In a robot's wrist this ring lies between a gearbox and the roll reducer, and holds the front ends of two pinion shafts. Needed: 800 a year.

Datum: the wrist axis, on the joint with the gearbox; z forward.
- Gearbox: bore 190, outside 240, with a 46 mm pocket round each pinion, open to the joint. Sixteen M10 screws (first at 11.25°) and four M8 (first at 45°) pass through on a 220 circle. Two 8 mm dowels at 0° and 180° on that circle enter 10 mm.
- A 136 mm gear turns behind the joint and ends at z = -6.
- Reducer: seat z = 43, spigot 200, 10 long. Its 50 mm input passes through the middle.
- Pinion bearings 15 × 32 × 9, 84 mm above and below the axis, from z = -0.4 to 8.6; shafts end at z = 9. They must slide lengthwise. Load 1 kN each.
- Oil inside, coolant mist outside.

Both faces and both pilots must be true to one axis, so this is a lathe part: 6061-T6, 240 mm across and 43 mm thick between joints. Aluminium keeps weight off the arm, and 1 kN per bearing is light work for it.

A spigot only 3 mm long centres the plate in the gearbox, which leaves 3 mm to the turning gear. On the other side a 12 mm deep counterbore takes the reducer's spigot, with a rebate for an O-ring round its mouth. Flange sealant shuts the joint with the gearbox. The 100 mm bore clears the reducer's input.

The bearing pockets are milled 9 mm deep and 0.02 mm wide of the ring, so the outer rings slide and 0.4 mm is left for growth. A 26 mm recess behind each clears the shaft's end by 2 mm. From pocket to counterbore 20 mm of metal remains.

The dowel holes, not the screws, line the pockets up with the gearbox.

The model, in CadQuery:

```python
"""Bearing plate. z counts from the robot's elbow along the wrist's axis, so the joint with the gearbox lies at z = 852."""

import cadquery as cq

LEAD_IN = 0.5
PLAY = 0.04  # off a shaft or spigot that slips in
FLOATING = 0.02  # on the housing of a ring that slides in (G7)
REBATE_WIDTH = 3
REBATE_DEPTH = 1.6
REAM_ROOM = 2  # drilled under a blind reamed hole
CLEARANCE = {3: 3.4, 4: 4.5, 5: 5.5, 6: 6.6, 8: 9, 10: 11, 12: 13.5, 16: 17.5, 24: 26}
DOWEL_HALF = 10

A4_GEAR_BODY = 200
A4_GEAR_CIRCLE = 220
A4_GEAR_SCREWS = 16
SHAFT_OFFSET = 84  # of the two pinion shafts, above and below the wrist's axis
WRIST_DOWELS = [(A4_GEAR_CIRCLE / 2, 0), (-A4_GEAR_CIRCLE / 2, 0)]
WRIST_D = 240
GEARBOX_JOINT = 852
A4_SEAT = 895
GEARBOX_BORE = 190


def turn(profile):
    """Revolves corners (diameter, z) about the z axis."""
    return cq.Workplane("XZ").polyline([(d / 2, z) for d, z in profile]).close().revolve(360, (0, 0), (0, 1))


spigot = GEARBOX_BORE - 2 * PLAY
spigot_end = GEARBOX_JOINT - 3
bore = 100
recess_floor = A4_SEAT - 12
rebate = A4_GEAR_BODY + 2 * REBATE_WIDTH
rebate_floor = A4_SEAT - REBATE_DEPTH

blank = turn([
    # outside
    (spigot - 2 * LEAD_IN, spigot_end),
    (spigot, spigot_end + LEAD_IN),
    (spigot, GEARBOX_JOINT),
    (WRIST_D - 2 * LEAD_IN, GEARBOX_JOINT),
    (WRIST_D, GEARBOX_JOINT + LEAD_IN),
    (WRIST_D, A4_SEAT - LEAD_IN),
    (WRIST_D - 2 * LEAD_IN, A4_SEAT),
    # inside
    (rebate + 2 * LEAD_IN, A4_SEAT),
    (rebate, A4_SEAT - LEAD_IN),
    (rebate, rebate_floor),
    (A4_GEAR_BODY + 2 * LEAD_IN, rebate_floor),
    (A4_GEAR_BODY, rebate_floor - LEAD_IN),
    (A4_GEAR_BODY, recess_floor),
    (bore + 2 * LEAD_IN, recess_floor),
    (bore, recess_floor - LEAD_IN),
    (bore, spigot_end + LEAD_IN),
    (bore + 2 * LEAD_IN, spigot_end),
])

# wrist bolts, and the screws that keep the wrist together on the bench
bolts = (
    cq.Workplane("XY", origin=(0, 0, GEARBOX_JOINT))
    .polarArray(A4_GEAR_CIRCLE / 2, 180 / A4_GEAR_SCREWS, 360, A4_GEAR_SCREWS)
    .circle(CLEARANCE[10] / 2)
    .extrude(A4_SEAT - GEARBOX_JOINT)
)
unit_screws = (
    cq.Workplane("XY", origin=(0, 0, GEARBOX_JOINT))
    .polarArray(A4_GEAR_CIRCLE / 2, 45, 360, 4)
    .circle(CLEARANCE[8] / 2)
    .extrude(A4_SEAT - GEARBOX_JOINT)
)
plate = blank.cut(bolts).cut(unit_screws)

# bearing seats of the two pinion shafts
housing = 32 + FLOATING
seat = turn([
    (0, spigot_end),
    (46, spigot_end),
    (46, GEARBOX_JOINT),
    (housing + 2 * LEAD_IN, GEARBOX_JOINT),
    (housing, GEARBOX_JOINT + LEAD_IN),
    (housing, GEARBOX_JOINT + 9),
    (26, GEARBOX_JOINT + 9),
    (26, GEARBOX_JOINT + 11),
    (0, GEARBOX_JOINT + 11),
])
for y in (-SHAFT_OFFSET, SHAFT_OFFSET):
    plate = plate.cut(seat.translate((0, y, 0)))

# reamed holes for half of a wrist dowel
for d, depth in ((8, DOWEL_HALF), (8 - 0.3, DOWEL_HALF + REAM_ROOM)):
    plate = plate.cut(
        cq.Workplane("XY", origin=(0, 0, GEARBOX_JOINT)).pushPoints(WRIST_DOWELS).circle(d / 2).extrude(depth)
    )

result = plate
```
